Forty of these drive wheels are needed a year for a 0.5 kg classroom rover on smooth indoor floors. Each is driven by a round servo horn, 20.4 mm across and 2.4 thick, with a 9 mm hub behind it and four 1.6 mm pilot holes at 7.2 mm radius. The horn's outer face should end flush with the wheel, and its centre screw must stay reachable from outside.

The tyre is an O-ring, 50 mm inside and 3 mm thick, and should roll at 58 mm diameter. There is 6 mm of room from the horn's outer face inward before the battery pack gets in the way. A knock pushes the rim inward with 20 N, 23.4 mm from the axle.

With only 6 mm of depth, the wheel is a flat 5.4 mm disc that swallows the horn. A pocket 20.7 across and 2.4 deep seats it flush, and a 9.3 mm bore clears its hub. Four 2 x 4 mm screws come from behind through the 3 mm floor. Their heads sink 1.2 mm, so they bite 2.2 mm into the horn and stop 0.2 mm short of its face.

The O-ring sits in a groove with a floor diameter of 52 mm. That stretches it 4% and gives 58 mm over the tyre. The groove's flanks lie at 45 degrees, so it prints without support.

Three spokes join rim and hub, each a 3.2 mm rib on a web 8 wide and 1.8 thick. If one spoke takes the whole knock, 20 N × 11.3 mm over 19 mm³ gives 12 MPa, along the layers. PLA printed inner face down suits that and leaves the pocket on top.

CAD program (CadQuery, mm):

```python
"""Wheel. The inner face lies on z = 0."""

import math
import cadquery as cq

AXLE_Z = 29
CLEAR_2 = 2.3
HEAD_2 = 4.2
HORN_D, HORN_T = 20.4, 2.4
HORN_HUB_D = 9
HORN_SCREW_R = 7.2
WHEEL_D, WHEEL_T = 54.2, 5.4
RIM_BORE, HUB_D = 40.8, 24.2
SPOKES, SPOKE_W, WEB_W, WEB_T = 3, 3.2, 8, 1.8
SPOKE_PHASE = -3
TYRE_CORD = 3
TYRE_R = AXLE_Z - TYRE_CORD / 2
HORN_PLAY = 0.3
WHEEL_HEAD_SINK = 1.2  # the screws bite 2.2 of the horn's 2.4 and end just under its face
WHEEL_SCREWS = [(HORN_SCREW_R, 0), (0, HORN_SCREW_R), (-HORN_SCREW_R, 0), (0, -HORN_SCREW_R)]

groove = TYRE_R - TYRE_CORD / 2
flat = TYRE_CORD / 2 * math.tan(math.radians(22.5))  # half the groove's floor; its flanks lie at 45 degrees
mouth = flat + WHEEL_D / 2 - groove

# rim
wheel = (
    cq.Workplane("XZ")
    .polyline([
        (RIM_BORE / 2, 0), (WHEEL_D / 2, 0), (WHEEL_D / 2, WHEEL_T / 2 - mouth), (groove, WHEEL_T / 2 - flat),
        (groove, WHEEL_T / 2 + flat), (WHEEL_D / 2, WHEEL_T / 2 + mouth), (WHEEL_D / 2, WHEEL_T), (RIM_BORE / 2, WHEEL_T),
    ])
    .close()
    .revolve(360, (0, 0, 0), (0, 1, 0))
)
wheel = wheel.union(cq.Workplane("XY").circle(HUB_D / 2).extrude(WHEEL_T))
for width, height in ((WEB_W, WEB_T), (SPOKE_W, WHEEL_T)):  # each spoke is a rib on a flat web
    wheel = wheel.union(
        cq.Workplane("XY")
        .polarArray(0, SPOKE_PHASE, 360, SPOKES)
        .box(RIM_BORE / 2 + 1, width, height, centered=(False, True, False))
    )

wheel = (
    wheel.faces(">Z").workplane(origin=(0, 0, WHEEL_T))
    .hole(HORN_D + HORN_PLAY, HORN_T)
    .faces(">Z").edges("%CIRCLE").edges(cq.selectors.RadiusNthSelector(0))
    .chamfer(0.3)
    .faces("<Z").workplane(origin=(0, 0, 0))
    .hole(HORN_HUB_D + HORN_PLAY)
    .pushPoints(WHEEL_SCREWS)
    .hole(CLEAR_2)
)
for angle in (0, 90):  # the heads lie in slots that open into the bore
    wheel = wheel.cut(
        cq.Workplane("XY").slot2D(2 * HORN_SCREW_R + HEAD_2, HEAD_2, angle).extrude(WHEEL_HEAD_SINK)
    )

result = wheel
```
